- Fixes an angle-adjustable bicycle stem to a 28.6 mm threadless steerer, using at most 40 mm of its height, and carries the hinged arm.
- Datum: the hinge axis, crosswise, 36 mm ahead of the steerer axis at mid-height.
- Arm: two cheeks of 18 mm radius, 17.2 mm apart, drawn in 0.1 mm each when locked. The flat fork root is 15.3 mm from the hinge, with 4 mm corner radii. It swings 0 to 60 degrees and stops one degree beyond each end.
- Each side takes a lock cap with a 14.8 mm pilot and six ribs of 5 mm round section, flattened to 4.8 mm wide. Rib centres lie at 7.92 mm radius, 8.5 mm from the middle plane, and lean inward 1:3. The ribs end 1.7 mm from that plane.
- A spring seats 1.2 mm each side of the plane; a 9 mm sleeve passes through.
- Riders read 10 degree steps against a mark on the near cheek.
- Loads: 230 N m at the hinge; 150 N m of reversed twist, 100,000 times.
- Outdoors; 50,000 a year.

Reversed twist governs, so this is a 6061-T6 forging without casting pores, machined and then anodised. It parts on the middle plane. Top, bottom and nose are drawn square to that plane, so the forging needs 3 degrees of draft there, at most 1 mm of stock, which is milled off.

The tongue is 17 mm wide, so the cheeks close onto it. Its root radius is 5 mm, sunk 0.5 mm into each side: at the cheeks' 18 mm edge an unsunk radius would stand 0.4 mm proud and foul them. The nose has a 15 mm radius, with 4 mm edges to suit the fork. Its brow and heel run out into the two stops.

Each side has a 15 mm socket with six tapered flutes. A 2.4 mm web between the sockets seats both springs, and its 9.5 mm hole clears the sleeve.

Two M5 bolts, 21 mm apart, close a 3 mm rear slit. They sit 18.5 mm behind the steerer axis, which leaves about 1.5 mm of metal between clearance hole and bore. Seven shallow ticks form the scale.

The part in CadQuery (millimetres):

```python
"""Steerer body. The origin is on the steerer axis at mid-height, z up; the hinge axis lies PIVOT_X ahead, along x."""

from math import acos, atan2, cos, degrees, hypot, radians, sin, sqrt, tan
import cadquery as cq

DRAFT = 3  # on the block's front wall, which the tongue and the cheeks' rooms take up
SLOPE = tan(radians(DRAFT))
PIVOT_X = 36  # steerer axis to hinge
LIFT = 60  # degrees from the first setting to the last
OVER = 1  # degrees on to each stop, so that the lock seats at both end settings
STEP = 10  # degrees from one setting, and its tick, to the next
STEERER_D, BORE_CHAMFER = 28.6, 0.4  # 1 1/8 inch threadless steerer
BODY_H, BODY_REAR = 35, -24.5
FLANK = [(-23, 13), (3, 19), (23, 14)]  # three points of its arc in plan
BODY_EDGE_R, BODY_CORNER_R = 3, 3.5
SLIT = 3
PINCH_X, PINCH_Z, PINCH_SEAT = -18.5, 10.5, 13
SHOULDER_R, HORN_R = 21, 3  # room for the cheeks
HORN_Y = BODY_H / 2 - HORN_R  # centre of the horn's rounding, about the hinge
HORN_X = -sqrt((SHOULDER_R + HORN_R) ** 2 - HORN_Y**2)
TONGUE_W, NOSE_R = 17, 15
TONGUE_FILLET, ROOT_SINK = 5, 0.5  # at its root, sunk into its sides so that the cheeks swing clear
BROW_Z, HEEL_Z = 6.5, -12  # where the upper and the lower stop meet the fork's root
TICK_R = (22.5, 25)
TICK_ZERO = 180 - LIFT // 2
TICK_D, TICK_DEPTH = 1, 0.2
ROOT_X = NOSE_R + 0.3  # the fork's root
FORK_FILLET = 4  # from the root to each cheek; the nose is rounded to suit, and leads the fork on
CLAMP_THREAD = 5
CLAMP_CLEAR = 5.5
SPOT_D = 10
JOURNAL_END = TONGUE_W / 2 + 0.3
RIBS = 6
RIB_D = 5
RIB_TAPER = 1 / 3
RIB_CIRCLE = 8  # radius to the flutes' centres on the tongue's face
SOCKET_D, SOCKET_FILLET, WEB, WEB_HOLE = 15, 0.5, 2.4, 9.5


def polar(r, angle):
    return cq.Vector(r * cos(radians(angle)), r * sin(radians(angle)), 0)


def side_plane(side, y=0, x=0):
    """Looks outward along the hinge, on the near (-1) or the far side (1)."""
    return cq.Plane(origin=(x, side * y, 0), xDir=(1, 0, 0), normal=(0, side, 0))


def tick_line(radii, angle):
    """Centre line of a round-bottomed tick on the near flank, radial to the hinge."""
    flank = cq.Edge.makeThreePointArc(*[cq.Vector(x, -y, 0) for x, y in FLANK])
    centre, flank_r = flank.arcCenter(), flank.radius()
    ends = []
    for r in radii:
        spot = polar(r, angle)
        x = PIVOT_X + spot.x
        y = centre.y - sqrt(flank_r**2 - (x - centre.x) ** 2)
        normal = cq.Vector(x - centre.x, y - centre.y, 0).normalized()
        ends.append(cq.Vector(x, y, spot.y) + normal * (TICK_D / 2 - TICK_DEPTH))
    return ends


def tick(a, b):
    r, length = TICK_D / 2, (b - a).Length
    bulge = r * sqrt(0.5)
    groove = (
        cq.Workplane("XZ")
        .moveTo(0, -r)
        .threePointArc((bulge, -bulge), (r, 0))
        .lineTo(r, length)
        .threePointArc((bulge, length + bulge), (0, length + r))
        .close()
        .revolve(360, (0, 0), (0, 1))
    )
    return groove.val().moved(cq.Location(cq.Plane(origin=a, normal=b - a)))


def rib_centre(height):
    return cq.Vector(RIB_CIRCLE + (height - TONGUE_W / 2) * RIB_TAPER, 0, height)


def rib(end):
    """One flute in the tongue, for a cap's rib."""
    run = rib_centre(JOURNAL_END) - rib_centre(end)
    slot = cq.Workplane(origin=rib_centre(end).toTuple()).center(-RIB_D / 4, 0).slot2D(1.5 * RIB_D, RIB_D)
    return cq.Workplane(obj=cq.Solid.extrudeLinear(slot.val(), [], run))


def socket():
    """The fluted room for one cap in the tongue; z runs outward."""
    flute = rib(WEB / 2).faces("<Z").edges().fillet(SOCKET_FILLET)
    room = (
        cq.Workplane(origin=(0, 0, WEB / 2))
        .circle(SOCKET_D / 2)
        .extrude(TONGUE_W)
        .faces("<Z")
        .edges()
        .fillet(SOCKET_FILLET)
    )
    for i in range(RIBS):
        room = room.union(flute.rotate((0, 0, 0), (0, 0, 1), i * 360 / RIBS))
    return room


def nose_line(run_out=0):
    """Points of brow, nose and heel, about the hinge. The fork's root meets the heel at -OVER and the brow at LIFT + OVER."""
    ends, touches = [], []
    for z, angle, way in ((BROW_Z, LIFT + OVER, -1), (HEEL_Z, -OVER, 1)):
        reach = hypot(ROOT_X, z)
        bearing = degrees(atan2(z, ROOT_X)) + angle
        touch = bearing + way * degrees(acos(NOSE_R / reach))
        end = polar(reach, bearing)
        ends.append(end + (end - polar(NOSE_R, touch)).normalized() * run_out)
        touches.append(touch)
    a, middle, b = (polar(NOSE_R, angle) for angle in (touches[0], sum(touches) / 2, touches[1]))
    return ends[0], a, middle, b, ends[1]


def tongue_outline():
    top = BODY_H / 2
    brow, a, middle, b, heel = nose_line()
    back = (brow - a).normalized()
    crown = cq.Vector(brow.x - (top - brow.y) * (1 - back.x) / back.y, top, 0)
    return (
        cq.Workplane()
        .moveTo(crown.x, crown.y)
        .lineTo(-SHOULDER_R - 1, top)
        .lineTo(-SHOULDER_R - 1, -top)
        .lineTo(0, -top)
        .tangentArcPoint(heel, relative=False)
        .lineTo(b.x, b.y)
        .threePointArc(middle, a)
        .lineTo(brow.x, brow.y)
        .tangentArcPoint(crown, relative=False)
        .close()
    )


def tongue():
    """About the hinge, z along it; the nose's round edges run out past the brow and the heel."""
    brow, a, middle, b, heel = nose_line(BODY_H * 2)
    return (
        cq.Workplane()
        .moveTo(brow.x, brow.y)
        .lineTo(a.x, a.y)
        .threePointArc(middle, b)
        .lineTo(heel.x, heel.y)
        .close()
        .extrude(TONGUE_W / 2, both=True)
        .edges("%CIRCLE")
        .fillet(FORK_FILLET)
        .intersect(tongue_outline().extrude(TONGUE_W, both=True))
    )


def shoulder_line(inset=0):
    """Round one horn, along the shoulder and round the other horn, about the hinge."""
    r = HORN_R + inset
    bulge = polar(r, (90 + degrees(atan2(-HORN_Y, -HORN_X))) / 2)
    share = (SHOULDER_R - inset) / (SHOULDER_R + HORN_R)
    return (
        cq.Workplane()
        .moveTo(HORN_X, HORN_Y + r)
        .threePointArc((HORN_X + bulge.x, HORN_Y + bulge.y), (share * HORN_X, share * HORN_Y))
        .threePointArc((inset - SHOULDER_R, 0), (share * HORN_X, -share * HORN_Y))
        .threePointArc((HORN_X + bulge.x, -HORN_Y - bulge.y), (HORN_X, -HORN_Y - r))
    )


def shoulder_room():
    """The room for one cheek, with the sunk fillet at the tongue's root; z runs outward."""
    edge = BODY_H / 2 + TONGUE_FILLET
    room = (
        shoulder_line(TONGUE_FILLET)
        .lineTo(SHOULDER_R, -edge)
        .lineTo(SHOULDER_R, edge)
        .close()
        .extrude(BODY_H)
        .translate((0, 0, TONGUE_W / 2))
    )
    groove = (
        cq.Workplane("YZ", origin=(HORN_X, 0, 0))
        .center(edge, TONGUE_W / 2 - ROOT_SINK + BODY_H / 2)
        .slot2D(BODY_H, 2 * TONGUE_FILLET, 90)
        .sweep(shoulder_line().wire())
    )
    return room.union(groove)


def body_block():
    """The steerer clamp's outside, before the cheeks' rooms are cut."""
    rear, crest, front = FLANK
    return (
        cq.Workplane()
        .moveTo(BODY_REAR, 0)
        .lineTo(*rear)
        .threePointArc(crest, front)
        .lineTo(front[0] + front[1] * SLOPE, 0)
        .lineTo(front[0], -front[1])
        .threePointArc((crest[0], -crest[1]), (rear[0], -rear[1]))
        .close()
        .extrude(BODY_H / 2, both=True)
        .edges("|Z")
        .filter(lambda e: abs(e.Center().x - rear[0]) < 0.1)
        .fillet(BODY_CORNER_R)
        .faces("|Z")
        .edges()
        .filter(lambda e: e.Center().x < front[0])
        .fillet(BODY_EDGE_R)
    )


def scale_lines():
    return [tick_line(TICK_R, TICK_ZERO + a) for a in range(0, LIFT + 1, STEP)]


body = body_block().union(tongue().val().moved(cq.Location(side_plane(-1, 0, PIVOT_X))))

cheek_room, cap_room = shoulder_room().val(), socket().val()
for side in (-1, 1):
    hinge = cq.Location(side_plane(side, 0, PIVOT_X))
    body = body.cut(cheek_room.moved(hinge)).cut(cap_room.moved(hinge))
body = body.cut(cq.Workplane(side_plane(-1, 0, PIVOT_X)).circle(WEB_HOLE / 2).extrude(BODY_H, both=True))

bore_r, bore_end = STEERER_D / 2, BODY_H / 2
bore = (
    cq.Workplane("XZ")
    .polyline(
        [
            (0, -bore_end),
            (bore_r + BORE_CHAMFER, -bore_end),
            (bore_r, BORE_CHAMFER - bore_end),
            (bore_r, bore_end - BORE_CHAMFER),
            (bore_r + BORE_CHAMFER, bore_end),
            (0, bore_end),
        ]
    )
    .close()
    .revolve(360, (0, 0), (0, 1))
)
body = body.cut(bore)
body = body.cut(cq.Workplane(origin=(BODY_REAR, 0, 0)).box(-2 * BODY_REAR, SLIT, BODY_H))

pinch = cq.Workplane(side_plane(-1, PINCH_SEAT, PINCH_X)).pushPoints([(0, PINCH_Z), (0, -PINCH_Z)])
body = body.cut(pinch.circle(SPOT_D / 2).extrude(SPOT_D))
body = body.cut(pinch.circle(CLAMP_CLEAR / 2).extrude(-PINCH_SEAT))
body = body.cut(pinch.circle(CLAMP_THREAD / 2).extrude(-2 * BODY_H))

for line in scale_lines():
    body = body.cut(tick(*line))

result = body
```
